Please close the underside of a toy quadcopter's camera. Datum: z = 0 at the joint with the upper half, y = 0 at the aircraft's centre, nose to −y; mm.

The upper half is 21 wide and runs from y −22.7 to 22.5. It has bosses for 1.4 x 5 screws at (±5.5, −8.1) and (0, 19.3), ending at z 0. Between the halves a 12 mm ball turns on a 3 mm axle along x, at y −15.5, z 0, ends at x ±9. Its snout, 6 in diameter and reaching 9 from the axle, tilts to 60° down and must stop there. A 3 x 1 O-ring on the axle at x 7.7 is to be squeezed by a fifth.

A Wi-Fi board, centred at y 5.7, gives off up to 0.8 W; its parts reach down to z −3.4. Its 1 mm lead leaves on the −x side at y 4, z −2.1, with a 2.2 mm sleeve inside to take a pull. A thin aerial leaves at the rear, x 5.

The floor is at z −11.8. 200,000 a year.

The ball sets the depth: its radius of 6 mm, 0.4 mm of clearance and the 0.8 mm wall make 7.2 mm. At that the housing also clears the board's parts and still stands 4.6 mm off the ground. It is moulded in high-impact polystyrene with 0.8 mm walls, to match the upper half.

The nose is rounded about the axle. A window cut through it gives the snout its way, and the window's lower end is the stop at 60°. Beside the ball, open half-grooves complete the axle's bearings and the ring's seat, so the core forms them without slides.

Three 4.8 mm tubes rise to the joint. Each screw clamps a 1 mm floor at the top of its tube, with its head deep inside, away from the ground.

Five slots under the Wi-Fi board let its heat out. The lead leaves through a notch 1.4 mm wide in the side wall, too narrow for the 2.2 mm sleeve, so a tug stops at the wall and not at the socket. A second notch at the rear passes the aerial.

CAD program (FreeCAD, mm):

```python
"""Camera bottom. The joint with the upper half lies at z = EYE_Z = -28.2 here, not at z = 0; x and y are the brief's."""

import math
import FreeCAD as App
import Part
from FreeCAD import Vector

WALL = 0.9
DRAFT = 1
RIB = 0.9
COVER_WALL = 0.8  # of the camera's housing
CLEAR = 1.7
HEAD_ROOM = 3
TUBE = 4.8
FLOOR = 1
KEEL_Z = -21
EYE_D, EYE_Y, EYE_Z, EYE_TILT = 12, -15.5, KEEL_Z - 7.2, 60
SNOUT_D = 6
STUB_D = 3
STUB_END = 9
FRICTION_X = 7.7
CAMERA_HALF, CAMERA_R, CAMERA_END = 10.5, KEEL_Z - EYE_Z, 22.5
CAMERA_SCREWS = [(5.5, -8.1), (-5.5, -8.1), (0, 19.3)]
WIFI_Y = 5.7
WIFI_PORT = (-5.5, 4)
LEAD_Y = WIFI_PORT[1]


def panel(x0, x1, y0, y1, z, corner=0):
    """A level rectangular wire, with round corners if asked for."""
    if not corner:
        return Part.makePolygon([Vector(x0, y0, z), Vector(x1, y0, z), Vector(x1, y1, z), Vector(x0, y1, z), Vector(x0, y0, z)])
    centres = [(x1 - corner, y1 - corner), (x0 + corner, y1 - corner), (x0 + corner, y0 + corner), (x1 - corner, y0 + corner)]
    arcs = [Part.makeCircle(corner, Vector(x, y, z), Vector(0, 0, 1), 90 * i, 90 * i + 90) for i, (x, y) in enumerate(centres)]
    sides = [Part.makeLine(arcs[i - 1].Vertexes[-1].Point, arcs[i].Vertexes[0].Point) for i in range(4)]
    return Part.Wire([edge for pair in zip(sides, arcs) for edge in pair])


def outline(x, *points):
    """A face through (y, z) points, square to the x axis."""
    corners = [Vector(x, y, z) for y, z in points]
    return Part.Face(Part.makePolygon(corners + corners[:1]))


def drafted(x0, x1, y0, y1, z0, z1, angle=DRAFT, corner=0):
    """The panel extruded from z0 up or down to z1, narrowing by the draft."""
    s = lean(z1 - z0, angle)
    root = panel(x0, x1, y0, y1, z0, corner)
    tip = panel(x0 + s, x1 - s, y0 + s, y1 - s, z1, corner - s if corner else 0)
    return Part.makeLoft([root, tip], True, True)


def turned(points, *centres):
    """A half section of (radius, z) points revolved about an upright axis at each centre."""
    one = outline(0, *points).revolve(Vector(0, 0, 0), Vector(0, 0, 1), 360)
    return [one.translated(Vector(x, y, 0)) for x, y in centres]


def lean(height, angle=DRAFT):
    return abs(height) * math.tan(math.radians(angle))


def posts(d, tip, root, *centres, angle=DRAFT):
    """Bosses or cored holes that are d across at the tip and widen by the draft to the root."""
    return turned([(0, tip), (d / 2, tip), (d / 2 + lean(root - tip, angle), root), (0, root)], *centres)


def counterbores(join, mouth, *centres):
    """Clearance hole and room for the head of a screw that clamps a floor against the height join."""
    way = math.copysign(1, mouth - join)
    seat = join + way * FLOOR
    return turned([(0, join - way * 0.01), (CLEAR / 2, join - way * 0.01), (CLEAR / 2, seat), (HEAD_ROOM / 2, seat), (HEAD_ROOM / 2 + lean(mouth - seat), mouth), (0, mouth)], *centres)


def camera_body(way, inset):
    """Upper (1) or lower (-1) half of the camera's housing, with a round nose about the eye."""
    r, end, half = CAMERA_R - inset, CAMERA_END - inset, CAMERA_HALF - inset
    far = EYE_Z + way * r
    side = outline(-half - 1, (EYE_Y - r, EYE_Z), (end, EYE_Z), (end - 0.3, far), (EYE_Y - r + 0.15, far))
    body = side.extrude(Vector(2 * (half + 1), 0, 0))
    # nose, then tail
    for pick, radius in ((min, r - 0.6), (max, 2.5 - inset)):
        across = [e for e in body.Edges if abs(e.CenterOfMass.x) < 0.01 and abs(e.CenterOfMass.z - far) < 0.01]
        body = body.makeFillet(radius, [pick(across, key=lambda e: e.CenterOfMass.y)])
    body = body.common(drafted(-half, half, -40, 40, EYE_Z, EYE_Z + way * 10, 1))
    return body.makeFillet(2 - inset, [e for e in body.Edges if abs(e.CenterOfMass.x) > half - 1 and abs(e.CenterOfMass.z - EYE_Z) > 0.01])


def eye_window():
    """The way of the lens, from level to its full tilt; its ends are the stops."""
    r = SNOUT_D / 2 + 0.03
    tilt = App.Rotation(Vector(1, 0, 0), EYE_TILT)
    down, side = tilt.multVec(Vector(0, -12, 0)), tilt.multVec(Vector(0, 0, -r))
    centre = Vector(0, EYE_Y, EYE_Z)
    points = [centre + Vector(0, 0, r), centre + Vector(0, -12, r), centre + Vector(0, -12, -12), centre + down + side, centre + side]
    return outline(-r - 0.3, *[(p.y, p.z) for p in points]).extrude(Vector(2 * (r + 0.3), 0, 0))


def camera_half(way, bosses):
    """What both halves share: the wall, the bearings of the eye, the groove of its friction ring and the window."""
    cheek = EYE_D / 2 + 0.1
    room = camera_body(way, COVER_WALL)
    for x0, x1 in ((cheek - 0.1, 12), (-cheek - RIB - 0.3, 0.1 - cheek)):
        room = room.cut(drafted(x0, x1, EYE_Y - 3.3, EYE_Y + 3.3, EYE_Z + way * 9, EYE_Z))
    room = room.cut(drafted(-1.4, 1.4, CAMERA_SCREWS[2][1], CAMERA_END + 1, EYE_Z + way * 9, EYE_Z))
    for boss in bosses:
        room = room.cut(boss)

    half = camera_body(way, 0).cut(room)
    length = 2 * STUB_END + 0.5
    half = half.cut(Part.makeCylinder(STUB_D / 2 + 0.1, length, Vector(-length / 2, EYE_Y, EYE_Z), Vector(1, 0, 0)))
    # O-ring 3 x 1, squeezed by 20%
    half = half.cut(Part.makeCylinder(STUB_D / 2 + 0.8, 1.3, Vector(FRICTION_X - 1.3 / 2, EYE_Y, EYE_Z), Vector(1, 0, 0)))
    # cores out the groove's block
    half = half.cut(drafted(cheek + WALL, CAMERA_HALF - 1.3, EYE_Y - 2.3, EYE_Y + 2.3, EYE_Z + way * 8, EYE_Z + way * 3.3, corner=0.5))
    return half.cut(eye_window())


def camera_notches():
    """For the lead and for the aerial."""
    return [drafted(-12, -9, LEAD_Y - 0.7, LEAD_Y + 0.7, EYE_Z, EYE_Z - 2.8, 2), drafted(4.3, 5.7, CAMERA_END - 2, CAMERA_END + 2, EYE_Z, EYE_Z - 2.6, 2)]


low = EYE_Z - CAMERA_R
bottom = camera_half(-1, posts(TUBE, EYE_Z, low - 1, *CAMERA_SCREWS))
for bore in counterbores(EYE_Z, low - 1, *CAMERA_SCREWS):
    bottom = bottom.cut(bore)
for i in range(-2, 3):  # vents
    y = WIFI_Y + 3 * i
    bottom = bottom.cut(Part.Face(panel(-5, 5, y - 0.6, y + 0.6, low - 1, 0.5)).extrude(Vector(0, 0, 3)))
for notch in camera_notches():
    bottom = bottom.cut(notch)

result = bottom.removeSplitter()
Part.show(result)
```
